Between the two main beams of a 22 t transfer cart, whose inner faces are 1000 mm apart, the deck needs crosswise support at six places. The member is welded to both beams and to the deck's underside, and must take one machine foot, 54 kN on 200 x 200 mm, anywhere along it. At two of these places battery leads of 12 mm pass through its line, 250 mm left and 100 mm right of the middle, both 50 mm below the deck's underside, and need protected openings for split grommets that fit a 25 mm hole. Motor leads run 180 mm below the deck, and at the tightest place 160 mm is free lengthwise between battery trays. The yearly need is 360.

The foot in mid-span governs: 54 kN x (1000 - 100) / 4 = 12.2 kN m. A channel of 160 x 63 x 6 has a section modulus of about 76 cm3, which gives 160 MPa with no help from the deck, and S235 is enough.

A channel suits the job better than a flat rib. Its upper flange gives the deck a 63 mm wide seat, and its open side lets a welder reach the inside. At 160 mm deep it stays 20 mm above the motor leads.

It is sawn square to 1000 mm, to fit between the beams, and drilled in a jig. The two 25 mm holes lie in the 6 mm back, 30 mm above mid-height, where they take only about 2% from the stiffness. All six members get both holes, though not every one carries leads, so there is a single piece to saw, drill and stock.

The model, in CadQuery:

```python
"""Cross member, drawn lying on its back, with the middle of its length and height at the origin. In the cart +x is left, -y is up and +z is to the rear."""

import cadquery as cq

WIDTH = 2000
HEIGHT = 650
DECK_T = 14
STRIP_W = 500
UNDER_Z = HEIGHT - DECK_T
SEAM_X = STRIP_W - WIDTH / 2
BEAM_X = -SEAM_X
MEMBER_H, MEMBER_W, MEMBER_T = 160, 63, 6
GROMMET_HOLE = 25
LANES = {"plus": (250, 586), "minus": (-100, 586)}  # x and z of the battery leads in the cross members


def channel_section(width, depth, wall):
    """A channel about the x axis with its back on z = 0."""
    y = width / 2
    return cq.Workplane("YZ").polyline([(-y, 0), (y, 0), (y, depth), (y - wall, depth), (y - wall, wall), (wall - y, wall), (wall - y, depth), (-y, depth)]).close()


MEMBER_HOLES = [(x, UNDER_Z - MEMBER_H / 2 - z) for x, z in LANES.values()]

holes = cq.Workplane("XY").pushPoints(MEMBER_HOLES).circle(GROMMET_HOLE / 2).extrude(MEMBER_W, both=True)

result = channel_section(MEMBER_H, MEMBER_W, MEMBER_T).extrude(BEAM_X, both=True).cut(holes)
```
